- Upright carrier for the electrics of a mains-powered laboratory machine. It also screens the supply's live terminals from a service hatch behind it.
- Datum: foot of the front face, at mid-width, on the base plate; x right, y back, z up.
- Plate threads: M4 at x 0 and ±90, y 44.
- In front: power supply 115 x 30 x 215 mm, 0.72 kg, M4 on a 50 x 150 mm pattern centred at z 122.5.
- Behind, facing the hatch: a 150 x 100 mm board, holes 142 x 92 centred at z 180; two 54 mm square boards, holes 46 x 46 at x ±45, z 85. All lie 8 mm behind the front face.
- The housing is lowered over it through an opening 224 mm wide; its ceiling is at z 276, and wires must pass over the top.
- With the machine's back off, it must come out rearward with everything on it, over a beam 32 mm high that starts at y 101 and under a lip of the housing that hangs down to z 256 at y 131.
- 60 a year.

One metal wall can carry everything, but does only part of the screening: the supply hangs in front, the boards behind, and the wall stands between a hand in the hatch and the supply's live terminals. I make it 210 mm wide, 7 mm clear of the opening on each side, and 245 mm high. That covers the supply from behind, which ends at z 230, and leaves 31 mm above for the wires. Mains wires cross the laser-cut top edge, so a push-on rubber strip 196 mm long covers it; it takes 1.5 mm of the 31.

The wall alone does not make the terminals safe to touch. They lie open at the supply's top front edge, 15 mm below the wall's top and 20 to 30 mm in front of it, and a finger 12 mm thick and 80 mm long gets over the wall and reaches them. So I ask the supply's designer for an insulating cover over all its terminals: 115 mm long, closed at both ends, at most 3 mm proud of the supply's top and front, and with slots 3 mm wide for the wires, which no finger can enter. Of the hatch's designer I ask a label, 100 x 30 mm, to pull the mains plug first. Until both are on, the machine gets no mains. The model below is the bare wall; strip, cover and label are pieces of their own.

It is laser-cut and folded from 1.9 mm 5052, which bends at a 2 mm inside radius and can be earthed. The 52 mm foot points backward, so its three screws are reached once the machine's back is off. The wall then tilts back on the foot's rear edge. Its top corner swings at √(52² + 245²) = 250 mm from there, 252 mm with the rubber strip, and so passes under the lip at z 256. Tilted by 60° it stands 190 mm high with the supply and its cover; lifted 32 mm over the beam it reaches z 222, and comes out. Two 20 mm side flanges stop the tall sheet from flapping. They start 5 mm above the base plate, so the bends do not run into each other.

Twelve 4.2 mm holes take pressed-in standoffs for the boards; four 4.5 mm holes pass the supply's screws.

The part in FreeCAD (millimetres):

```python
"""Electric bulkhead. Stands between the hatch and the supply's mains terminals, which need a cover of their own. With the rear panel off and its foot unscrewed it tilts back and comes out, supply and all."""

import FreeCAD as App
import Part
from FreeCAD import Vector

CLEAR = {2.5: 2.9, 3: 3.4, 4: 4.5, 5: 5.5, 6: 6.6}
STANDOFF_D = 4.2
UP = Vector(0, 0, 1)
FRONT = Vector(0, -1, 0)
SHEET = 1.9
BEND_R = 2
RELIEF = 1
BEND_OUT = BEND_R + SHEET
BOARD_INSET = 4
DRIVE_BOARD = (54, 54)
CONTROL_BOARD = (150, 100)
BULKHEAD_W, BULKHEAD_H, BULKHEAD_SIDE, BULKHEAD_FOOT, BULKHEAD_SCREW_XS, BULKHEAD_SCREW_Y = 210, 245, 20, 52, (-90, 0, 90), 44
SUPPLY_Z = 122.5
SUPPLY_HOLES = (50, 150)
CONTROL_Z, DRIVE_X, DRIVE_Z = 180, 45, 85


def corners(width, height, x=0, y=0):
    return [(x + i * width / 2, y + j * height / 2) for i in (-1, 1) for j in (-1, 1)]


def board_holes(size, x=0, y=0):
    return corners(size[0] - 2 * BOARD_INSET, size[1] - 2 * BOARD_INSET, x, y)


WALL_STANDOFFS = board_holes(CONTROL_BOARD, 0, CONTROL_Z) + board_holes(DRIVE_BOARD, -DRIVE_X, DRIVE_Z) + board_holes(DRIVE_BOARD, DRIVE_X, DRIVE_Z)


def holes(body, d, places, out):
    """Drill through one sheet; each place is on its far face, and out points through the metal."""
    return body.cut([Part.makeCylinder(d / 2, SHEET, place, out) for place in places])


def rounded(body, radius, middles):
    """Fillet the edges that have their middles at the given points."""
    edges = [e for e in body.Edges if any(e.CenterOfMass.distanceToPoint(m) < 0.001 for m in middles)]
    return body.makeFillet(radius, edges)


def bulkhead():
    """Upright wall with a foot and two stiffening flanges."""
    half, inset = BULKHEAD_W / 2, BEND_OUT + RELIEF

    # wall and foot
    width = BULKHEAD_W - 2 * inset
    foot = Part.makeBox(width, BULKHEAD_FOOT, BULKHEAD_H, Vector(-width / 2, 0, 0))
    foot = foot.cut(Part.makeBox(width + 2, BULKHEAD_FOOT, BULKHEAD_H, Vector(-width / 2 - 1, SHEET, SHEET)))
    foot = rounded(foot, BEND_OUT, [Vector(0, 0, 0)])
    foot = rounded(foot, BEND_R, [Vector(0, SHEET, SHEET)])

    # wall and flanges
    height = BULKHEAD_H - inset
    middle = inset + height / 2
    wall = Part.makeBox(BULKHEAD_W, BULKHEAD_SIDE, height, Vector(-half, 0, inset))
    wall = wall.cut(Part.makeBox(BULKHEAD_W - 2 * SHEET, BULKHEAD_SIDE, height + 2, Vector(-half + SHEET, SHEET, inset - 1)))
    wall = rounded(wall, BEND_OUT, [Vector(x, 0, middle) for x in (-half, half)])
    wall = rounded(wall, BEND_R, [Vector(x, SHEET, middle) for x in (-half + SHEET, half - SHEET)])

    upright = foot.fuse(wall).removeSplitter()
    return holes(upright, CLEAR[4], [Vector(x, BULKHEAD_SCREW_Y, 0) for x in BULKHEAD_SCREW_XS], UP)


upright = bulkhead()  # a push-on edge strip, 196 long, covers its top edge under the mains wires
upright = holes(upright, STANDOFF_D, [Vector(x, SHEET, z) for x, z in WALL_STANDOFFS], FRONT)
upright = holes(upright, CLEAR[4], [Vector(x, SHEET, z) for x, z in corners(*SUPPLY_HOLES, 0, SUPPLY_Z)], FRONT)

result = upright
Part.show(result)
```
